The last piece of a robot arm, to which the gripper is screwed, turns with a hollow steel shaft, Ø79.92 at its end and of 48 mm bore. Six slots, 14 mm wide, are cut through the wall at the shaft's end; their mouths flare at 45° to 22 mm at the shaft's surface. Their floor is the datum, the end face is at 8, and each floor has an M6 thread at a radius of 32. A fixed ring of Ø136 ends 3 mm below the datum. Grippers need a Ø112 spigot 6 mm high, sixteen M6 threads and one 6 mm pin hole on a 125 circle, the pin midway between two threads, and a free way for their lines through the middle. The load is 30 kg, 100 mm in front, and up to 307 N m of twist. A 5 mm gauge pin must find the axis's zero position from the side. Sixty a year.

Twist has to pass from slots to gripper without play, so the piece is a disc with six lugs that lie in the slots. Each lug is 13.92 wide, 8 thick and has one M6 screw. Friction carries the torque: 6 × 14 kN × 0.15 × 0.032 m = 400 N m, above the 307 at peak. The lugs' flanks are there for overloads.

Each screw head presses with 14,000 / 35 = 400 MPa, more than 6061 can bear, so the material is 7075-T6. The disc is turned, and the windows between the lugs are milled. The shaft's end stands up through them and centres the disc.

The outside is Ø138 and the rim 12 mm thick, so the sixteen threads run right through. The gripper's screws may reach no more than 12 mm into them: the fixed ring lies 3 mm behind, and a screw that met it would jam the axis. The spigot is 111.92. A recess of Ø92 inside it keeps the screw heads 4 mm below its top and leaves the bore open for the lines. A reamed Ø5 hole in the rim takes the gauge.

The model, in FreeCAD:

```python
"""Small flange. z runs along the axis toward the gripper; the floor of the shaft's slots, the datum, is at z = 63."""

import math
import FreeCAD as App
import Part
from FreeCAD import Vector

FIT = 0.08
LUG_FIT = 0.08
CLEARANCE = {3: 3.4, 4: 4.5, 5: 5.5, 6: 6.6, 8: 9, 10: 11, 12: 13.5, 16: 17.5}
UP = Vector(0, 0, 1)

LUGS = 6
LUG_SINK = 4
ZERO_HOLE = (5, 7)
ZERO_ANGLE = 270
FLANGE = (63, 75, 112, 138)  # inner face, outer face, spigot, outside
LUG = (14, 6)  # width, screw
HUB_BORE = 48
HUB_R = 40
LUG_R = 32
LINK_SCREWS = (6, 16, 62.5, 11.25)  # on the flanges: screw, count, radius, first angle
LINK_DOWELS = (6, 1, 62.5, 90)
TOOL_SPIGOT_H, TOOL_RECESS, WINDOW_CORNER = 6, 92, 3.5


def polar(r, angle, z=0):
    return Vector(r * math.cos(math.radians(angle)), r * math.sin(math.radians(angle)), z)


def circle_of(count, r, start=0, z=0):
    return [polar(r, start + 360 * k / count, z) for k in range(count)]


def turn(profile):
    """Revolves (radius, z) points about z."""
    points = [Vector(r, 0, z) for r, z in profile]
    return Part.Face(Part.makePolygon(points + points[:1])).revolve(Vector(), UP, 360)


def flange_windows(z0, z1):
    """The six openings between the lugs, as one outline with the bore."""
    width = LUG[0] - LUG_FIT
    lug = Part.makeBox(HUB_R, width, z1 - z0, Vector(HUB_BORE / 2 - 2, -width / 2, z0))
    windows = Part.makeCylinder(HUB_R, z1 - z0, Vector(0, 0, z0))
    windows = windows.cut([lug.rotated(Vector(), UP, 360 * k / LUGS) for k in range(LUGS)])
    corners = [e for e in windows.Edges
               if abs(math.hypot(e.CenterOfMass.x, e.CenterOfMass.y) - HUB_R) < 0.01]
    return windows.makeFillet(WINDOW_CORNER, corners)


def through(points, d, z0, z1):
    """Holes along z, run 1 mm past both faces."""
    return [Part.makeCylinder(d / 2, z1 - z0 + 2, Vector(p.x, p.y, z0 - 1)) for p in points]


def flange_face(r):
    """From the rim to the top of the spigot."""
    (_, z1, spigot, _), c = FLANGE, 1
    top, pilot = z1 + TOOL_SPIGOT_H, (spigot - FIT) / 2
    return [(r, z1 - c), (r - c, z1), (pilot, z1), (pilot, top - c), (pilot - c, top)]


def make_small_flange():
    """Six lugs slide into the hub's slots. The screws in the hub's ends hold the rated torque by friction, without play; the flanks take an overload."""
    (z0, z1, _, outside), c, lug = FLANGE, 1, FLANGE[1] - LUG_SINK
    r, recess = outside / 2, TOOL_RECESS / 2
    face = flange_face(r)
    top = face[-1][1]
    profile = [(HUB_BORE / 2, z0), (r - c, z0), (r, z0 + c), *face,
               (recess + c, top), (recess, top - c), (recess, lug), (HUB_BORE / 2, lug)]

    holes = through(circle_of(LUGS, LUG_R), CLEARANCE[LUG[1]], z0, lug)
    d, depth = ZERO_HOLE
    holes.append(Part.makeCylinder(d / 2, depth + 1, polar(r + 1, ZERO_ANGLE, (z0 + z1) / 2), polar(-1, ZERO_ANGLE)))
    holes += through(circle_of(*LINK_SCREWS[1:]), LINK_SCREWS[0], z0, z1)
    holes += through(circle_of(*LINK_DOWELS[1:]), LINK_DOWELS[0], z0, z1)

    return turn(profile).cut(flange_windows(z0 - 1, lug + 1)).cut(holes).removeSplitter()


result = make_small_flange()
Part.show(result)
```
